While a server is being fed into its slides, the middle rail must stay drawn out. A spring detent on that rail should hold it against the roughly 5 N of feeding, yet let go at a push of 10 to 20 N. Heights are from the top of the rail's 1 mm floor.

- A fixed steel lance, 3 mm wide and 1.2 mm thick, reaches down to 0.5 mm above the floor.
- At full stroke the detent's peak must stand just past it, 4 mm from its near face.
- The floor has a window 4.6 mm wide there, from 6 mm ahead of the peak to 8 mm behind it.
- 2 mm rivets, 21 and 33 mm behind the peak, hold it under the floor.
- What stands above the floor must pass between fixed fins 4.4 mm apart, and under a fixed web 2.1 mm above the floor.
- It snaps over at each full stroke, for 500 strokes.
- 100,000 a year.

Under the floor there is length for a cantilever, so I use a leaf of 0.8 mm hard 301 stainless strip, stamped in a progressive die. Its free end is bent into a hump that comes up through the window to 1.9 mm above the floor, 0.2 mm short of the web. The lance therefore has to press it down 1.4 mm.

The hump is 3.8 mm wide, which passes the fins. Behind the window the leaf widens to 15 mm at the rivets, which spreads the bending. I estimate 45 N to press it flat enough. At the end of the narrow part that gives 45 × 7.5 / 0.41 ≈ 820 MPa, against a tensile strength of about 1,350 MPa for this strip.

Both flanks slope at 38 degrees into a round crest, so the lance climbs gradually, and the push along the rail peaks at an estimated 14 N. That is without friction, which only adds to it. At the peak the lance presses with some 30 N on a slope of about 25 degrees, and 30 × tan 25° = 14 N. Greased, with a coefficient of 0.1, the push becomes 30 × tan 31° ≈ 18 N, which lies within the band. Dry, with 0.2, it becomes 30 × tan 36° ≈ 22 N, which is 2 N over. So the hump must be greased, and the push should be measured. If it still passes 20 N, 0.7 mm strip bent to the same height takes a third off it. The bends have an inside radius of six thicknesses.

The part in FreeCAD (millimetres):

```python
"""Detent leaf. Its hump stands up through the middle rail's floor and clicks past the lance, which keeps that rail out.

The top of the floor is at z = 6.6. y runs from the front of the rack to the rear, and the leaf is placed as with the rail pushed home.
"""

import FreeCAD as App
import Part
from FreeCAD import Vector

MIDDLE_OUT = 280
OUTER_T = 1.2
LANCE_Y = 316
MIDDLE_T = 1
FLOOR_TOP = 6.6
SLEEVE_TOP = 23.3
LEAF_T = 0.8
LEAF_R = 2
LEAF_BEND = 6 * LEAF_T
DETENT_Y, DETENT_W, DETENT_ROOT_W = LANCE_Y - OUTER_T - 4 + MIDDLE_OUT, 3.8, 15  # its hump stands just past the lance at full stroke
DETENT_RIVETS = (DETENT_Y + 21, DETENT_Y + 33)
DETENT_HOLE = 2.1
DETENT_Z = FLOOR_TOP - MIDDLE_T - LEAF_T / 2
DETENT_FOLD = [(DETENT_Y - 4.5, 6), (DETENT_Y, 9.5), (DETENT_Y + 5.5, DETENT_Z), (DETENT_RIVETS[1] + 4, DETENT_Z)]


def offset_fold(fold, side):
    """The corners of a fold moved sideways, with its bends still sharp."""
    points = [Vector(0, y, z) for y, z in fold]
    ways = [(b - a).normalize() for a, b in zip(points, points[1:])]
    normals = [Vector(0, -way.z, way.y) for way in ways]
    return [
        p + (m + n) * (side / (1 + m.dot(n)))
        for p, m, n in zip(points, normals[:1] + normals, normals + normals[-1:])
    ]


def whole(half):
    """The corners of a symmetric outline from those of its right half."""
    return half + [(-x, y) for x, y in reversed(half)]


DETENT_PLAN = [
    (DETENT_W / 2, DETENT_FOLD[0][0] - 1),
    (DETENT_W / 2, DETENT_Y + 7.5),
    (DETENT_ROOT_W / 2, DETENT_RIVETS[0] - 2),
    (DETENT_ROOT_W / 2, DETENT_FOLD[-1][0]),
]

# The folded strip, at full width
lower = offset_fold(DETENT_FOLD, -LEAF_T / 2)
upper = offset_fold(DETENT_FOLD, LEAF_T / 2)
profile = Part.makePolygon(lower + upper[::-1] + lower[:1])
strip = Part.Face(profile).extrude(Vector(DETENT_ROOT_W, 0, 0))
strip = strip.translated(Vector(-DETENT_ROOT_W / 2, 0, 0))

# Each bend has LEAF_BEND inside and one thickness more outside
for corner, radius in [
    (lower[1], LEAF_BEND),
    (upper[1], LEAF_BEND + LEAF_T),
    (upper[2], LEAF_BEND),
    (lower[2], LEAF_BEND + LEAF_T),
]:
    bend = min(strip.Edges, key=lambda e: e.CenterOfMass.distanceToPoint(corner))
    strip = strip.makeFillet(radius, [bend])

# The outline seen from above, rounded at the root
outline = [Vector(x, y, 0) for x, y in whole(DETENT_PLAN)]
plan = Part.Face(Part.makePolygon(outline + outline[:1])).extrude(Vector(0, 0, SLEEVE_TOP))
root_edges = [
    e
    for e in plan.Edges
    if abs(e.CenterOfMass.z - SLEEVE_TOP / 2) < 1e-4 and abs(e.CenterOfMass.y - DETENT_FOLD[-1][0]) < 1e-4
]
plan = plan.makeFillet(LEAF_R, root_edges)

rivet_holes = [Part.makeCylinder(DETENT_HOLE / 2, SLEEVE_TOP, Vector(0, y, 0)) for y in DETENT_RIVETS]

result = strip.common(plan).cut(rivet_holes)
Part.show(result)
```
